Job: keep the outer rings of two bearings apart in a robot's elbow and roll joints.

The bearings are 114.3 by 127 by 12.7 mm. Their inner rings sit against a collar on an aluminium drum, 33.3 mm long and 118.8 across. The difference between that collar and your piece sets the preload. A threaded ring clamps the outer rings and your piece together in a bore of 127.03 mm.

Measured as radii, each outer ring's face starts at 61.1 mm and each inner ring ends at 59.5. Up to 400 N m of bending passes through the pair. The joint warms by about 20 K in use. Dry air inside. We need six a year.

Preload has to survive warming, so the spacer should grow with the drum. I make it of 6061-T6. A 304 stainless spacer would fall behind by 33.3 × 20 × 6.5 millionths = 4 µm, and that would change the preload.

It is turned from tube, 33.3 long, and its length is matched to the collar of its own drum. The two faces are what matter, so both are finished square to the bore.

The outside is 126.9 mm and slides into the housing. The inside is 122.4 mm. That keeps the ring on the outer races and 1.8 mm clear of the turning collar.

The bending puts 400/0.046 = 8.7 kN on each bearing. If as much came through as thrust, the 881 mm² section would see 10 MPa. Edges are broken 0.3, so no burr holds the faces apart.

The part in FreeCAD (millimetres):

```python
"""Bearing spacer."""

import FreeCAD as App
import Part
from FreeCAD import Vector

DRUM_BEARING, DRUM_BEARING_Z = (114.3, 127, 12.7), (6, 52)


def tube(inner, outer, low, high):
    base = Vector(0, 0, low)
    return Part.makeCylinder(outer, high - low, base).cut(Part.makeCylinder(inner, high - low, base))


BEARING_SPACER = tube(61.2, DRUM_BEARING[1] / 2 - 0.05, DRUM_BEARING_Z[0] + DRUM_BEARING[2], DRUM_BEARING_Z[1])  # matched to the drum's collar, which sets the preload
edge = 0.3  # lead-in on turned edges

rims = [e for e in BEARING_SPACER.Edges if isinstance(e.Curve, Part.Circle)]
result = BEARING_SPACER.makeChamfer(edge, rims)
Part.show(result)
```
